A cable outlet, 26 mm wide and 30 long, must be sealed to IP65 on a motor's flat aluminium wall, which is 3 mm thick. Stops 4.4 mm across round its two screws hold it 1.2 mm off the wall. From the middle of the outlet's front edge, the screws are at (±9, 19), and two 3 mm locating pegs are at (±9, 2.6). Four supply cores of 1.9 mm, side by side at 2.1 mm pitch, pass through a window in the wall, 10.6 wide, from 18.5 to 28, and its metal edge must not cut them. A cable ferrule dips into the gap about 3 mm either side of the middle, from 8 to 10. Oil mist and 100 °C are normal; allow for 50,000 a year.

Squeezing a whole sheet of rubber under a plastic outlet would take more force than two small screws should give. So the sheet is 1 mm thick and lies loose in the 1.2 mm gap, and only a bead on it is squeezed. The bead is 1 mm wide and 1.55 high, so it loses 23%. It runs round the window and joins a ring round each screw, because the screw holes are leak paths too. The rings seal only the gap: the tapped holes go right through the wall, and the thread lock that the screws come coated with must seal their threads.

From the window's edge a lining 0.8 mm thick goes 2.6 mm down into the wall. It covers most of the metal edge and stays short of the inside. It leaves 9 mm of width for the cores, which need 3 × 2.1 + 1.9 = 8.2.

An opening of 8 x 4.5 mm clears the ferrule, and holes of 4.5 and 3.1 mm clear the stops and the pegs. I use NBR for the oil, pressed in a shut mould.

The part in CadQuery (millimetres):

```python
"""Power gasket."""

import cadquery as cq

GASKET_T = 1
BEAD_W, BEAD_H, BEAD_INSET, BEAD_FRONT = 1, 1.55, 0.3, 5.2  # 23% squeeze
LINING_T, LINING_H = 0.8, 2.6
STOP_D = 4.4
LOCATOR_D = 2
LOCATOR_Y = 2.6
FERRULE_ROOM, FERRULE_ROOM_Y = (8, 4.5), 9.5  # in the gasket
SLOT_CORNER_R = 2.5
POWER = dict(at=60, lean=0, wide=26, top=14.8, long=30, lead=8.4, cap_x=8.3, screw=(9, 19), slot=(10.6, 18.5, 28))


def rounded_block(wide, long, corner_r, y, height, bottom=0):
    """A block with rounded upright edges, centred on (0, y)."""
    return (
        cq.Workplane("XY", origin=(0, y, bottom))
        .box(wide, long, height, centered=(True, True, False))
        .edges("|Z")
        .fillet(corner_r)
    )


def slot_block(outlet, height, inset=0):
    """The window for an outlet's cores, from the lining's foot up."""
    wide, start, end = outlet["slot"]
    return rounded_block(
        wide - 2 * inset, end - start - 2 * inset, SLOT_CORNER_R - inset, (start + end) / 2, height, -LINING_H
    )


def screw_spots(outlet):
    return [(side * outlet["screw"][0], outlet["screw"][1]) for side in (-1, 1)]


def locator_spots(outlet):
    return [(side * outlet["screw"][0], LOCATOR_Y) for side in (-1, 1)]


outlet = POWER

wide, long = outlet["wide"] - 2 * BEAD_INSET, outlet["long"] - BEAD_INSET - BEAD_FRONT
bead_y = BEAD_FRONT + long / 2

plate = rounded_block(outlet["wide"] - 0.2, outlet["long"] - 0.2, 1, outlet["long"] / 2, GASKET_T)
bead = rounded_block(wide, long, BEAD_W + 0.5, bead_y, BEAD_H).cut(
    rounded_block(wide - 2 * BEAD_W, long - 2 * BEAD_W, 0.5, bead_y, BEAD_H)
)
screw_beads = cq.Workplane("XY").pushPoints(screw_spots(outlet)).circle(STOP_D / 2 + BEAD_W).extrude(BEAD_H)

gasket = (
    plate.union(bead)
    .union(screw_beads)
    .union(slot_block(outlet, LINING_H))
    .cut(slot_block(outlet, 2 * LINING_H, LINING_T))
    .cut(rounded_block(*FERRULE_ROOM, 1, FERRULE_ROOM_Y, GASKET_T))
    .faces(">Z")
    .workplane(origin=(0, 0, 0))
    .pushPoints(screw_spots(outlet))
    .hole(STOP_D + 0.1)
    .faces(">Z")
    .workplane(origin=(0, 0, 0))
    .pushPoints(locator_spots(outlet))
    .hole(LOCATOR_D + 1.1)
)

result = gasket
```
